Rain is sensed on a robotic mower by water that bridges two electrodes, 17 mm apart, on its sloping rear wall; this is one electrode, needed 4,000 times a year. It stands on an insulating foot 8 mm high and 10.8 mm across at the top, beside a screen lid whose edge is 12 mm from its axis and whose face lies 37 mm off the wall, and it should reach well beyond that lid. An M4 × 60 cap screw with a 7 mm head, on a bonded seal 7 mm across and 1 mm thick, runs through it, the foot, the 4 mm wall, a 1 mm washer, a 0.8 mm cable lug and a 5 mm nut, and carries the signal inside.

Often wet, and with a sensing current through it, the electrode has to stay bright. Stainless 303, first chosen because it cuts easily, won't do: the sulphur that helps the tool also lets the steel pit in the wet. The pin must be turned from 316 instead, which cuts more slowly.

It is 53 mm long. On its foot it ends 61 mm off the wall, 24 mm beyond the lid's face, where rain reaches it. A diameter of 13 mm covers the foot and leaves more than 5 mm to the lid's edge.

The screw decides the inside. Its head sits in a 7.5 mm counterbore, 14.5 mm deep, which leaves 38.5 mm of pin to clamp. With seal, foot, wall, washer, lug and nut the stack is 58.3 mm, so a standard 60 mm screw just passes the nut. The rest of the bore is 4.5 mm, and the pin is drilled from both ends.

The nose is rounded to a 6 mm radius, so that it doesn't catch a hand or a sleeve.

The model, in FreeCAD:

```python
"""Rain pin. An electrode with a bullet nose; a long screw through it holds it and takes its lead.

z = 0 is its underside, on top of the foot and 8 mm off the wall; the nose points to +z.
"""

import math
import FreeCAD as App
import Part
from FreeCAD import Vector

RAIN_D = 13
RAIN_L = 53
RAIN_NOSE = 6
RAIN_SINK = 14.5
RAIN_TIP_R, RAIN_NOSE_AT = 4.1, RAIN_D / 2 - RAIN_NOSE
RAIN_SHOULDER = RAIN_L - math.sqrt(RAIN_NOSE**2 - (RAIN_TIP_R - RAIN_NOSE_AT) ** 2)

r, sink = RAIN_D / 2, RAIN_L - RAIN_SINK
points = [(RAIN_TIP_R, RAIN_L), (3.75, RAIN_L), (3.75, sink), (2.25, sink), (2.25, 0), (r - 1, 0), (r, 1), (r, RAIN_SHOULDER)]
outline = Part.makePolygon([Vector(x, 0, z) for x, z in points])

half = math.acos((RAIN_TIP_R - RAIN_NOSE_AT) / RAIN_NOSE) / 2
nose = Part.Arc(
    Vector(r, 0, RAIN_SHOULDER),
    Vector(RAIN_NOSE_AT + RAIN_NOSE * math.cos(half), 0, RAIN_SHOULDER + RAIN_NOSE * math.sin(half)),
    Vector(RAIN_TIP_R, 0, RAIN_L),
).toShape()

profile = Part.Face(Part.Wire(outline.Edges + [nose]))
pin = profile.revolve(Vector(0, 0, 0), Vector(0, 0, 1), 360)

result = pin
Part.show(result)
```
